- Carries the slipping brake of a robot's wrist joint on the motor shaft, at 3,030 rpm.
- Datum: the outer face of the shaft's rear bearing, z = 0. Its inner ring reaches a radius of 9.9 mm; nothing may touch the rest.
- Shaft seat: 16.05 mm.
- Housing: a 22 mm hole round the shaft, up to a face at z = 2.5.
- The stack to carry, in order: lining 0.5 mm, star 1.5 mm with its underside at z = 4.5, lining 0.5 mm, thrust washer 0.8 mm, disc spring 0.65 mm as fitted. Bores are 20.3 to 20.4 mm; linings are 28 mm outside.
- The thrust washer must not turn on the hub: its bore has a flat 9.35 mm from the axis. The star must turn freely.
- The spring presses with 33 N; the brake slips at up to 0.32 N m.
- An encoder disc stands on the hub at z = 10.7.
- 9,000 a year.

The hub is a sleeve with a collar, 10.7 mm long from bearing to encoder disc. I turn it from 42CrMo4, part it off and mill one flat.

Its 16 mm bore is pressed onto the shaft with 0.05 mm of interference, so it needs no key. The foot is 19.6 mm across: it touches only the bearing's inner ring and clears the housing's hole by 1.2 mm.

The collar, 28 mm across like the linings and 1 mm thick, has its top at z = 4. With one lining on it, the star's underside comes to 4.5. Below the collar, 0.5 mm stays free to the housing.

The stack runs on a 20 mm seat and ends at z = 7.95. A standard circlip holds it, in a groove 19 mm across and 1.3 mm wide. The land behind the groove is short, but bears only 33 N.

The flat, 9.2 mm from the axis, begins at the star's upper face. It keys the thrust washer and leaves the star a full round seat.

The model, in build123d:

```python
"""Small brake hub. Its z runs from the joint's output face: the rear bearing's outer face, z = 0 in the brief, is at 64.5 here."""

import math
from dataclasses import dataclass
from build123d import *

@dataclass
class Size:
    """One size of joint module. Its z runs from the output face to the cap, and its port looks along +x."""
    name: str
    r: float  # barrel and port
    axis_z: float  # the port's axis
    port_x: float  # the port's face
    rim_z: float  # the slanted rim, on the axis
    rim_slant: float
    cap_z: float  # the crown, on the axis
    cap_slant: float
    cap_taper: float
    cap_crown: float
    cap_screws: dict  # angle: length
    wall: float
    screw: int  # thread of the gear, flange and port screws
    bolt_r: float
    bolt_angles: tuple  # hexagon screws in keyholes
    port_angles: tuple
    twist: float  # from a keyhole's eye to its end
    dowel: tuple  # diameter, length
    dowel_angles: tuple
    pilot_r: float
    flange_t: float
    band_z: float  # upper edge of the flat ring
    gear_r: float
    gear_z: float  # face of the circular spline
    gear_length: float
    gear_bolt_r: float
    gear_bolts: int
    gear_screw: int
    race_t: float
    brim_t: float
    mesh_r: float
    spline_r: float
    spline_t: float
    spline_bolt_r: float
    spline_bolts: int
    spline_screw: int
    adapter_t: float
    stator_r: float
    stator_length: float
    stack: float
    rotor_r: float
    rotor_seat_r: float
    cam_seat_r: float
    shaft_seal: tuple  # bore, outside, width
    front_seal: tuple
    motor_bearing: tuple
    axle_bearing: tuple
    axle_r: float
    axle_bore_r: float
    hub_r: float  # the brake star's seat
    disc_spring: tuple  # bore, outside, thickness, free height
    star_r: float  # the star's ring and its linings
    circlip: tuple  # DIN 471: groove diameter, thickness
    cord: float  # the brim's O-ring
    pin_r: float  # the brake pin's distance from the axis
    plate_r: float
    post_r: float
    post_d: float
    board_r: float
    pitch: float  # of the power and motor plugs
    plug_length: float
    motor_y: float  # the motor plug's place
    lead_window: tuple  # in the bulkhead: radius, length, width
    clamp_w: float
    wire: float

    def __post_init__(self):
        self.cap_screw_r = self.r - 4.5
        self.inside_r = self.r - self.wall
        self.nose_r = self.r - BAND_GROOVE
        self.nose_z = self.flange_t + SPANNER_GAP  # the housing's end
        self.flange_r = self.nose_r - SLIDE_LIP_T - 0.1
        self.seal_r = self.gear_r + SEAL_SHOULDER
        self.seal_end = self.band_z + OUTPUT_SEAL_W
        self.brim_z = self.gear_z + self.gear_length
        self.race_z = self.brim_z - self.brim_t - self.race_t
        self.shoulder_z = self.brim_z + self.adapter_t
        self.gear_thread = self.race_z + self.gear_screw - self.shoulder_z + THREAD_SPARE
        self.spline_thread_end = WEB_Z + self.spline_screw + THREAD_SPARE
        self.moat_z = self.shoulder_z + self.gear_thread + self.screw
        self.pot_r = self.stator_r + self.wall
        self.stator_z = self.shoulder_z + 1.5
        self.stack_z = self.stator_z + (self.stator_length - self.stack) / 2
        self.stack_end = self.stack_z + self.stack
        self.bulkhead_z = self.stator_z + self.stator_length + 1.5
        self.deck_z = self.bulkhead_z + BULKHEAD_T
        self.front_z = self.gear_z - self.motor_bearing[2]
        self.front_seal_z = self.front_z - RUNNING_GAP - self.front_seal[2]
        self.washer_z = self.bulkhead_z + self.motor_bearing[2]
        self.boss_r = self.disc_r = self.star_r + 1
        self.boss_z = self.washer_z + 2.5
        self.collar_z = self.boss_z + 1.5  # top of the brake hub's collar and of the brake pin's bush
        self.star_z = self.collar_z + LINING_T
        self.thrust_z = self.star_z + STAR_T + LINING_T
        self.hub_bore_r = self.motor_bearing[0] / 2 - 0.5
        self.clip_z = self.thrust_z + THRUST_T + self.disc_spring[2] + FITTED_CONE
        self.disc_z = self.star_z + 6.2
        self.solenoid_r = self.pin_r + ROD_OFFSET
        self.plate_z = self.disc_z + DISC_T + READER_GAP + READER_H
        self.shaft_end = self.plate_z - RUNNING_GAP
        self.board_z = self.plate_z + PLATE_T + BOARD_SEAT
        self.board_top = self.board_z + BOARD_T
        self.board_screw_r = self.plate_r - BOARD_SEAT_D / 2 - LEAD
        self.axle_end = self.board_top + MAGNET_H
        self.magnet_r = self.axle_bearing[0] / 2 + SET_SCREW_L  # board and plate lift off over it
        self.lane = 1.3 * self.wire  # from wire to wire
        self.bend = BEND * self.wire
        self.motor_lead = self.wire - 0.4
        self.drop_x = (self.pot_r + self.inside_r) / 2 - 0.25  # where wires pass the board
        self.motor_angle = math.degrees(math.asin(self.motor_y / self.drop_x))


LEAD = 0.5  # lead-in chamfer
RUNNING_GAP = 0.5
THREAD_SPARE = 1.5
WEB_Z = -1
BULKHEAD_T = 4.5
SPANNER_GAP = 4.7  # between flange and housing, for the washer and an open spanner 4 thick
OUTPUT_SEAL_W = 8
SEAL_SHOULDER = 1
STAR_T = 1.5
LINING_T = 0.5
THRUST_T = 0.8
HUB_FLAT = 0.8
FITTED_CONE = 0.3
DISC_T = 1
READER_GAP = 0.8
READER_H = 2.5
MAGNET_H = 3
SET_SCREW_L = 2.5
PLATE_T = 6
BOARD_T = 1.6
BOARD_SEAT = 0.5
BOARD_SEAT_D = 6
ROD_OFFSET = 1.6
BEND = 3.1
BAND_GROOVE = 0.8
SLIDE_LIP_T = 0.6
SMALL = Size(
    "Small", r=38, axis_z=48.65, port_x=46, rim_z=75, rim_slant=20,
    cap_z=105.5, cap_slant=3, cap_taper=1.6, cap_crown=1.5, cap_screws={60: 25, 180: 40, 300: 25},
    wall=3, screw=3, bolt_r=32, bolt_angles=tuple(22.5 + a for a in range(0, 360, 45)),
    port_angles=tuple(22.5 + a for a in range(0, 360, 45)), twist=13, dowel=(3, 8), dowel_angles=(9, 189), pilot_r=27.5, flange_t=2, band_z=7.5,
    gear_r=35, gear_z=12, gear_length=23.5, gear_bolt_r=32, gear_bolts=8, gear_screw=30, race_t=14, brim_t=2.5,
    mesh_r=18, spline_r=25, spline_t=6.5, spline_bolt_r=22, spline_bolts=8, spline_screw=25, adapter_t=3,
    stator_r=25.5, stator_length=18, stack=10, rotor_r=15.5, rotor_seat_r=12, cam_seat_r=9.5,
    shaft_seal=(20, 26, 4), front_seal=(16, 22, 4), motor_bearing=(17, 26, 5), axle_bearing=(10, 19, 5), axle_r=6, axle_bore_r=4,
    hub_r=10, disc_spring=(20.4, 31.7, 0.35, 1.55), star_r=14, circlip=(19, 1.2),
    cord=1, pin_r=20, plate_r=28.5, post_r=24.5, post_d=7, board_r=34,
    pitch=2.5, plug_length=14, motor_y=-15.5, lead_window=(20.5, 13, 6.5), clamp_w=15, wire=1.6)


def half_section(*corners):
    """The section of a round piece on XZ. A corner is (r, z), (r, z, chamfer) or (r, z, 0, radius)."""
    with BuildSketch(Plane.XZ) as section:
        with BuildLine():
            Polyline([c[:2] for c in corners], close=True)
        make_face()
        for r, z, *edge in corners:
            if edge:
                vertex = section.vertices().sort_by_distance((r, z, 0))[0]
                chamfer(vertex, edge[0]) if edge[0] else fillet(vertex, edge[1])
    return section.sketch


def ring_section(inner, outer, low, high):
    return half_section((inner, low), (outer, low), (outer, high), (inner, high))


def hub_groove(m):
    """Root radius, lower edge and width of the circlip's groove, DIN 471. The land over it is short, as it bears only 33 N."""
    return m.circlip[0] / 2, m.clip_z - 0.1, round(m.circlip[1] + 0.1, 1)


def brake_hub_section(m):
    neck = m.cam_seat_r + 0.3
    return half_section(
        (m.hub_bore_r, m.washer_z, 0.3), (neck, m.washer_z), (neck, m.collar_z - 1), (m.star_r, m.collar_z - 1), (m.star_r, m.collar_z),
        (m.hub_r, m.collar_z), (m.hub_r, m.disc_z, 0.3), (m.hub_bore_r, m.disc_z))


m = SMALL

root, low, width = hub_groove(m)
with BuildPart() as piece:
    revolve(brake_hub_section(m), Axis.Z)
    revolve(ring_section(root, m.hub_r + 1, low, low + width), Axis.Z, mode=Mode.SUBTRACT)
    with Locations((m.hub_r - HUB_FLAT, 0, m.star_z + STAR_T)):  # the flat that drives the thrust washer
        Box(5, 20, 10, align=(Align.MIN, Align.CENTER, Align.MIN), mode=Mode.SUBTRACT)

result = piece.part
```
